Trays hang under two long gripper rails and are held by a jaw at each end. We want a cheek at each rail end that keeps the tray from slewing and covers the moving jaw from the side.

Origin: the rail's end, at its underside, on its outer face; x outward along the rail, z up. The rail is an aluminium tube 80 mm high, part of a welded frame. The two rails measure 300 mm over those faces. The tray is 290 mm wide, ends at x 60 and hangs between z −10 and −60. The jaw lies 10 mm inboard; with its screws, at z 115, it reaches x 113 when open.

A slewing tray pushes sideways with 300 N at most. Hosed daily. 4,000 a year.

The rails' outer faces are 300 mm apart, so a flat plate welded there already leaves the tray 5 mm at each side. No fold or spacer is needed. I laser cut it from 5 mm 6061-T6, which welds to the rails.

The plate overlaps the rail by 20 mm and runs about 172 mm beyond its end. Its lower edge drops to z −81 at the tray's end, below the tray's underside, so the side is guided over its full height. At the height of the jaw's screws the plate extends to x 131, past the open jaw.

The rail holds the plate over only 80 mm of its height. Counting just that width, a push of 300 N, 60 mm out, gives 18,000 / (80 × 5² / 6) = 54 MPa. The tray hangs below the rail, so the push also twists the plate. At the tray's underside it acts 100 mm below the rail's middle, which adds a shear of 30,000 / (80 × 5² / 3) = 45 MPa. Together that is √(54² + 3 × 45²) = 95 MPa, against a yield of about 110 MPa for 6061-T6 softened by welding. It holds, but with little to spare.

The outer corners are rounded to 15 or 20 mm. The plate also has three slots, 11 × 26 mm, and an 11 mm hole.

CAD program (CadQuery, mm):

```python
"""End plate, drawn flat: x runs outward along the rail, y up (the brief's z), and z through the thickness."""

import cadquery as cq

END_PLATE_T, END_PLATE = 5, [(-20, -42, 6), (78, -90, 15), (148, -22, 20), (174, 72, 20), (82, 165, 15), (-20, 150, 6)]
END_SLOT, END_SLOTS, END_HOLE = (11, 26, 5), [(134, 72), (134, 15), (110, -18)], (8, 135)

plate = cq.Workplane("XY").polyline([(x, y) for x, y, _ in END_PLATE]).close().extrude(END_PLATE_T)
for x, y, radius in END_PLATE:
    corner = cq.selectors.NearestToPointSelector((x, y, END_PLATE_T / 2))
    plate = plate.edges(corner).fillet(radius)

wide, high, slot_radius = END_SLOT
slots = (
    cq.Workplane("XY")
    .pushPoints(END_SLOTS)
    .rect(wide, high)
    .extrude(END_PLATE_T)
    .edges("|Z")
    .fillet(slot_radius)
)

result = (
    plate.cut(slots)
    .faces(">Z")
    .workplane(origin=(*END_HOLE, END_PLATE_T))
    .hole(wide)
)
```
